The outer half of a toy robot's right arm, 100,000 a year, turns by hand in a 16.4 mm bore of the body and must survive 40 N pulled sideways at the hand, 133 mm from the shoulder. Heights count outward from the arm's inner face, lengths from the shoulder's axis: the bore runs from −0.2 to −10.7 mm; a keeper enters the pivot from inside, 12.4 mm across with flats 11 mm apart, and is screwed at 4.8 mm; and a cover with a 16.3 mm eye for the pivot closes the arm at 3.3 mm, screwed at 24 mm and again 29 mm past the elbow, where its seats rise to 4.8 mm. The elbow is a fixed 32° bend at 56.5 mm and the wrist lies 47.5 mm beyond, where the finger's root, 14.6 mm wide and from 3.3 to 11.5 mm high, reaches 12 mm in, with keys 2 mm proud on each side between 2 and 4.1 mm deep; behind the keys it is only 7.8 mm wide. The arm may stand out 30 mm.

The sideways pull decides the pivot: 40 N at 133 mm is 5.3 N·m. I mould the pivot on the shell as a hollow stub, 16 mm outside and 12.6 mm inside, where that moment gives about 22 MPa, within what ABS bears. Two flats in its bore stop the keeper turning, so moving the arm does not loosen its screw. Five ribs spread the stub's load into the shell, one of them running to the first screw boss.

Walls are 1.8 mm, except under the raised strip: it is solid, so the roof there is 3.3 mm thick, cools slowly and is likely to sink. Before the mould is made, the strip must be hollowed from inside, 1.5 mm deep and 10.8 mm wide, which brings it back to 1.8 mm. The hollow runs only from the shoulder's hub to the wrist's end wall, and the bosses and ribs that stand in it must be carried up to the new roof. Stub, bosses and ribs all point toward the cover, so a two-plate mould without slides makes the piece.

At the wrist the end wall stands in front of the finger's keys and two ribs stand behind them, which locks the finger lengthways once the cover is on. A ribbed dish at the shoulder and a raised strip with three rings dress the outside, which stands out 18.8 mm.

The model, in CadQuery:

```python
"""Right arm shell."""

import math
import cadquery as cq

DRAFT = 1  # degrees
FINE_DRAFT = 0.6  # degrees, on ribs, grooves and in bores
PILOT = 2.1
BOSS = 5.5
RIB = 1.2
UPPER_ARM, FOREARM, ELBOW = 56.5, 47.5, 32
ARM_HALF = 17, 15.5, 14.5  # at shoulder, elbow and wrist
ARM_SEAM, ARM_T, ARM_BEVEL, ARM_WALL = 3.3, 15.5, 2, 1.8
ELBOW_NOTCHES = (16, 4.7), (-20.5, 6.5)  # from the elbow's middle, radius
STRIP_HALF, STRIP_H = 7.2, 1.5
HUB_R, HUB_TOP, DISH_R, DISH_FLOOR, DISH_BOSS_R, DISH_RIBS = 12.8, 18.8, 10.5, 15.3, 3.3, 24
ARM_RINGS, ARM_RING_D, VENT_AT = (24.5, 35.3, 46), 6.4, 26.5
ARM_SCREW_AT = 24, 29  # along the upper arm and the forearm
STUB_D, STUB_L, STUB_BORE, STUB_FLATS = 16, 7.6, 12.6, 11.2
STUB_RIBS, ARM_BOSS_Z = (0, 40, 140, 220, 320), ARM_SEAM + 1.5  # degrees from the upper arm; where the bosses end
TANG_L = 12
TANG_HALF = 7.3
TANG_TOP = 11.5
TANG_KEY = (2, 4.1)
SIDES = 1, -1


def tan(degrees):
    return math.tan(math.radians(degrees))


def polar(r, degrees, about=(0, 0)):
    return about[0] + r * math.cos(math.radians(degrees)), about[1] + r * math.sin(math.radians(degrees))


def level(z, at=(0, 0), angle=0):
    return cq.Plane((*at, z), (*polar(1, angle), 0), (0, 0, 1))


def rect(x0, x1, y0, y1):
    return [(x0, y0), (x1, y0), (x1, y1), (x0, y1)]


def centred(w, h, at=(0, 0)):
    return rect(at[0] - w / 2, at[0] + w / 2, at[1] - h / 2, at[1] + h / 2)


def shrunk(points, by):
    """The outline moved inward."""
    spots = [cq.Vector(x, y, 0) for x, y in points]
    turn = math.copysign(1, sum(a.cross(b).z for a, b in zip(spots, spots[1:] + spots[:1])))
    moved = []
    for before, here, after in zip(spots[-1:] + spots, spots, spots[1:] + spots[:1]):
        a, b = (cq.Vector(0, 0, turn).cross(v.normalized()) for v in (here - before, after - here))
        new = here + (a + b) * (by / (1 + a.dot(b)))
        moved.append((new.x, new.y))
    return moved


def pad(plane, points, height, draft):
    """An outline drawn up from the plane, narrowing by the draft."""
    return (
        cq.Workplane(plane)
        .polyline(points).close()
        .workplane(offset=height)
        .polyline(shrunk(points, abs(height) * tan(draft))).close()
        .loft(ruled=True)
    )


def turned(profile, at=(0, 0), z=0, start=0):
    """A profile (radius, height above z) revolved about the vertical through a point."""
    plane = cq.Plane((*at, z), (*polar(1, start), 0), (*polar(1, start - 90), 0))
    return cq.Workplane(plane).polyline(profile).close().revolve(360, (0, 0, 0), (0, 1, 0))


def post(z, at, d, height, draft=0):
    """A round boss or hole, d across at z and narrowing away from it."""
    return turned([(0, 0), (d / 2, 0), (d / 2 - height * tan(draft), height), (0, height)], at, z)


def pilot(z, at, depth):
    """The hole for a tapping screw, with its lead-in, sunk upward from z."""
    r = PILOT / 2 + 0.04
    return turned([(0, 0), (r + 0.3, 0), (r, 0.4), (r - depth * tan(FINE_DRAFT), depth), (0, depth)], at, z)


def on_forearm(along, across=0):
    return polar(across, ELBOW + 90, polar(along, ELBOW, (UPPER_ARM, 0)))


def at_elbow(across):
    return polar(across, ELBOW / 2 + 90, (UPPER_ARM, 0))


def wrist_plane(z):
    return level(z, on_forearm(FOREARM), ELBOW)


def arm_screws():
    return [(ARM_SCREW_AT[0], 0), on_forearm(ARM_SCREW_AT[1])]


def arm_outline(z, inset):
    shoulder, elbow, wrist = ARM_HALF
    mitre = elbow / math.cos(math.radians(ELBOW / 2))
    back = [(0, -shoulder), at_elbow(-mitre), on_forearm(FOREARM - 4.5, -wrist), on_forearm(FOREARM, 2.5 - wrist)]
    front = [on_forearm(FOREARM, wrist - 2.5), on_forearm(FOREARM - 4.5, wrist), at_elbow(mitre), (0, shoulder)]
    corners = shrunk(back + front, inset)[1:-1]
    r = shoulder - inset
    return (
        cq.Workplane(level(z))
        .polyline([(0, -r), *corners, (0, r)])
        .threePointArc((-r, 0), (0, -r))
        .close()
        .val()
    )


def arm_form(rows, inset=0):
    """The arm through rows (z, inset), with the notches on both sides of the elbow."""
    form = cq.Workplane(obj=cq.Solid.makeLoft([arm_outline(z, inset + more) for z, more in rows], True))
    z0, z1 = rows[0][0], rows[-1][0]
    for across, r in ELBOW_NOTCHES:
        flank = [(r + inset + abs(z - ARM_SEAM) * tan(DRAFT), z) for z in (z0, z1)]
        form = form.cut(turned([(0, z0), *flank, (0, z1)], at_elbow(across), start=ELBOW / 2 + math.copysign(90, across)))
    return form


def tang_rest(z, height):
    """A rib that ends on the tail of the finger's tang."""
    return pad(wrist_plane(z), rect(0.3 - TANG_L, 1.5 - TANG_L, -5, 5), height, -DRAFT)


def stub(top):
    """The shoulder's stub, up to that height."""
    r = lambda z: STUB_D / 2 + z * tan(FINE_DRAFT)
    return turned([(0, -STUB_L), (r(-STUB_L) - 0.3, -STUB_L), (r(0.3 - STUB_L), 0.3 - STUB_L), (r(top), top), (0, top)])


def stub_bore(top):
    """The room in the stub; its two flats turn the keeper, so that the screw can't work loose."""
    flats = pad(level(-STUB_L), centred(STUB_FLATS, STUB_D), top + STUB_L, FINE_DRAFT)
    return post(-STUB_L, (0, 0), STUB_BORE, top + STUB_L, FINE_DRAFT).intersect(flats)


def shoulder_rib(angle, length):
    return pad(level(ARM_BOSS_Z + 0.1, angle=angle), rect(0, length, -RIB / 2 + 0.05, RIB / 2 - 0.05), HUB_TOP, -FINE_DRAFT)


def make_right_arm_shell():
    roof, top = ARM_T - ARM_WALL, ARM_T + STRIP_H
    mitre = STRIP_HALF / math.cos(math.radians(ELBOW / 2))
    strip = [(5, -STRIP_HALF), at_elbow(-mitre), on_forearm(FOREARM - 0.5, -STRIP_HALF), on_forearm(FOREARM - 0.5, STRIP_HALF), at_elbow(mitre), (5, STRIP_HALF)]
    shell = arm_form([(ARM_SEAM, 0), (ARM_T - ARM_BEVEL, 0.2), (ARM_T, ARM_BEVEL + 0.2)])
    shell = shell.union(pad(level(ARM_T - ARM_BEVEL), strip, ARM_BEVEL + STRIP_H, 5))

    # the shoulder's hub with its ribbed dish
    shell = shell.union(turned([(0, ARM_T), (HUB_R + 0.4, ARM_T), (HUB_R, HUB_TOP - 1), (HUB_R - 1, HUB_TOP), (0, HUB_TOP)]))
    dish = turned([(0, top), (0.7, top), (0.7, top + 1), (DISH_BOSS_R - 0.3, top + 1), (DISH_BOSS_R, DISH_FLOOR), (DISH_BOSS_R + 1.7, DISH_FLOOR), (DISH_R, HUB_TOP), (0, HUB_TOP)])
    dish_rib = (
        cq.Workplane("XZ")
        .polyline([(DISH_BOSS_R + 2, DISH_FLOOR), (DISH_R + 0.2, DISH_FLOOR), (DISH_R + 0.2, HUB_TOP), (DISH_R - 0.2, HUB_TOP), (DISH_BOSS_R + 2, DISH_FLOOR + 1)])
        .close()
        .extrude(0.4, both=True)
    )
    for k in range(DISH_RIBS):
        dish = dish.cut(dish_rib.rotate((0, 0, 0), (0, 0, 1), 360 / DISH_RIBS * k))
    shell = shell.cut(dish)

    # three rings and the vent mark on the strip
    r = ARM_RING_D / 2
    for x in ARM_RINGS:
        shell = shell.cut(turned([(r - 0.9, 0), (r - 0.45, -0.5), (r - 0.25, -0.5), (r + 0.2, 0)], (x, 0), top))
    for k, long in enumerate((7, 12, 12, 7)):
        shell = shell.cut(pad(wrist_plane(top), centred(1.6, long, at=(VENT_AT - FOREARM + 2.4 * (k - 1.5), 0)), -0.6, 35))

    # hollow, with the stub's root and its ribs, two screw bosses, the wrist's opening and ribs that lock the finger in it
    hollow = (
        arm_form([(ARM_SEAM, 0), (roof - 1, 0.2), (roof, 1.2)], ARM_WALL)
        .union(turned([(DISH_BOSS_R + 3, roof), (HUB_R - 1.5, roof), (HUB_R - 1.7, HUB_TOP - 3), (DISH_R - 0.4, HUB_TOP - 3)]))
        .union(pad(wrist_plane(ARM_SEAM), rect(-4, 1, -TANG_HALF - 0.2, TANG_HALF + 0.2), TANG_TOP + 0.1 - ARM_SEAM, DRAFT))
        .cut(stub(HUB_TOP))
    )
    for angle in STUB_RIBS:
        hollow = hollow.cut(shoulder_rib(angle, ARM_SCREW_AT[0] + (4 if angle else 0)))
    for at in arm_screws():
        hollow = hollow.cut(post(ARM_BOSS_Z, at, BOSS, roof, -FINE_DRAFT))
    hollow = hollow.cut(tang_rest(TANG_TOP + 0.1, roof))
    for side in SIDES:
        behind_key = rect(-TANG_KEY[1] - 1.3, -TANG_KEY[1] - 0.2, side * 4.4, side * ARM_HALF[2])
        hollow = hollow.cut(pad(wrist_plane(ARM_SEAM + 0.2), behind_key, roof, -FINE_DRAFT))
    shell = shell.cut(hollow)

    # the stub passes through the cover into the body; in it stands the ribbed boss for the keeper's screw
    shell = shell.union(stub(ARM_SEAM))
    bore = (
        stub_bore(roof)
        .union(turned([(0, 0), (STUB_BORE / 2 + 0.3, 0), (STUB_FLATS / 2 - 0.1, 1), (0, 1)], z=-STUB_L))
        .cut(post(ARM_BOSS_Z, (0, 0), BOSS, roof, -FINE_DRAFT))
    )
    for k in range(4):
        bore = bore.cut(shoulder_rib(90 * k, STUB_D / 2))
    shell = shell.cut(bore)
    for at in ((0, 0), *arm_screws()):
        shell = shell.cut(pilot(ARM_BOSS_Z, at, 9.5))
    return shell


result = make_right_arm_shell()
```
